- Cutting jaw of a hand bolt cutter. Two work edge to edge; one shape should serve both sides, turned over. 60,000 a year.
- Datum: midway between the two jaw bolts, x forward, y towards this jaw. Shut edges meet on y = 0.
- Jaw bolt: 10.97 mm shank at (0, 18.25).
- Tail pin: 7.95 mm at (-54, 22), in a lever's fork with a slot of 8.4 mm.
- Plates on both faces cover x = -12 to 16 and are set for 0.1 mm of side play.
- A hardened 5 × 8 mm roller lies half in each jaw, 18.25 mm from the jaw bolt. It is on the line between the bolts at half swing. Each jaw opens 13°.
- Load: 29 kN on the edge at x = 20, balanced by 10.7 kN at the tail pin.
- Work: rod up to 48 HRC. Edges of 57 to 62 HRC are wanted, with at least 12 mm free.
- Rain, mud, grease.

The edge must be hard and the body tough: at the jaw bolt the cut bends it with 29 kN × 20 mm = 580 N·m. I forge it in 50CrMo4, temper it to 44 HRC and induction harden only the edge. With 0.5% carbon, that edge hardens to at least 58 HRC. 42CrMo4 can be tempered to the same 44 HRC, but its edge would come out at 56 HRC, one short of what is wanted.

It is 8 mm thick, which suits the 8.4 mm fork. Panels sunk to 7 mm on tail and nose stay as forged, so on the flat sides only the raised faces are ground.

The edge is a 74° wedge with a 0.4 mm land, about 15 mm long. Behind it a throat of 6 mm radius lets the grinding wheel run out. With a second hollow behind the roller's seat, it leads the bending stress past that seat.

The seat is 5.1 mm across, for the 5 mm roller. It is milled 6.5° off square, so that the roller lines up at half swing, and the flanks fall away by 8° to let the jaws rock.

The model, in CadQuery:

```python
"""Jaw, forged in 50CrMo4 and tempered to 44 HRC; only the edge is induction hardened, to at least 58 HRC."""

from math import acos, atan2, cos, hypot, radians, sin, tan
import cadquery as cq

A = (0, 18.25)
B = (-54, 22)
STRAP_HOLE, LINK_HOLE = 11, 8
DRAFT, STEP_DRAFT, EDGE_R = 5, 25, 1
JAW_T, JAW_WEB_T = 8, 7
BEVEL, LAND = 37, 0.4
THROAT_X = 9.5  # a wide hollow under the straps, where the bevels run out; it leads the stress past the roller's seat
JAW = [(*B, 8), (-18, 0.5, -6.5), (-8.5, 2.5, 3), (1.5, 1.5, 2), (THROAT_X, -0.2, -6), (17.5, 1.6, 2),
       (30.5, 1.6, 2), (33, 4, 2.5), (7.5, 2, 27.5), (-5, -120.5, 150), (-45.5, 32, -5)]
TAIL_PANEL = [(-25.5, 3, 3), (-20, 9.5, -2.5), (-20, 15.5, 3), (-19.5, 20, 3), (-18, 26, -2.5), (-23.5, 33, 3),
              (-41, 33, 3), (-47, 24.5, -4), (-42.5, 19.5, 2.5), (-46.5, 15.5, -2.5), (-44, 7, 3)]
NOSE_PANEL = [(20.5, 17, 5), (40, 15, 3), (40, 33, 3), (17.5, 33, 3)]
SEAT_D = 5.1
MESH_ANGLE = 6.5
RELIEF_L, RELIEF_ANGLE = 13, 8  # the jaws fall away each side of the seat, so that they can rock
MESH = cq.Workplane("XY").center(*A).transformed(rotate=(0, 0, -MESH_ANGLE)).center(0, -A[1])


def tangents(circles, offset=0):
    """The straight runs (start, end) of the belt from each circle to the next."""
    runs = []
    for (x0, y0, r0), (x1, y1, r1) in zip(circles, circles[1:] + circles[:1]):
        out = atan2(y1 - y0, x1 - x0) - acos((r0 - r1) / hypot(x1 - x0, y1 - y0))
        runs.append(((x0 + (r0 + offset) * cos(out), y0 + (r0 + offset) * sin(out)),
                     (x1 + (r1 + offset) * cos(out), y1 + (r1 + offset) * sin(out))))
    return runs


def belt(circles, offset=0, z=0):
    """The closed outline of the belt, at height z."""
    runs = tangents(circles, offset)
    outline = cq.Workplane("XY", origin=(0, 0, z)).moveTo(*runs[0][0])
    for (_, end), (onward, _) in zip(runs, runs[1:] + runs[:1]):
        outline = outline.lineTo(*end).tangentArcPoint(onward, relative=False)
    return outline.close()


def forged_plate(outline, thickness, web, panels):
    """A plate with draft, sunk to the web's thickness in its panels."""
    floor = web / 2 - EDGE_R - 0.2
    plate = belt(outline).extrude(thickness / 2, taper=DRAFT)
    for panel in panels:
        foot = belt(panel, -(thickness / 2 - floor) * tan(radians(STEP_DRAFT)), floor)
        top = belt(panel, 0.2 * tan(radians(STEP_DRAFT)), thickness / 2 + 0.2)
        plate = plate.cut(cq.Workplane(obj=cq.Solid.makeLoft([foot.val(), top.val()], True)))
    core = belt(outline).extrude(web / 2, taper=DRAFT).faces(">Z").edges().fillet(EDGE_R)
    return plate.union(core).mirror("XY", union=True)


def jaw_forging():
    land = LAND / 2
    rise = land + JAW_T * tan(radians(BEVEL))
    bevels = (
        cq.Workplane("YZ", origin=(THROAT_X, 0, 0))
        .polyline([(-JAW_T, -rise), (JAW_T, -rise), (0, -land), (0, land), (JAW_T, rise), (-JAW_T, rise)])
        .close()
        .extrude(30)
    )
    return forged_plate(JAW, JAW_T, JAW_WEB_T, [TAIL_PANEL, NOSE_PANEL]).cut(bevels)


rise = RELIEF_L * tan(radians(RELIEF_ANGLE))
relief = (
    MESH.polyline([(0, 0), (-RELIEF_L, rise), (-RELIEF_L, -SEAT_D), (RELIEF_L, -SEAT_D), (RELIEF_L, rise)])
    .close()
    .extrude(JAW_T, both=True)
)
seat = MESH.circle(SEAT_D / 2).extrude(JAW_T, both=True)

jaw = (
    jaw_forging()
    .cut(relief)
    .cut(seat)
    .faces(">Z").workplane(origin=(0, 0, 0))
    .pushPoints([A]).hole(STRAP_HOLE)
    .pushPoints([B]).hole(LINK_HOLE)
)

result = jaw
```
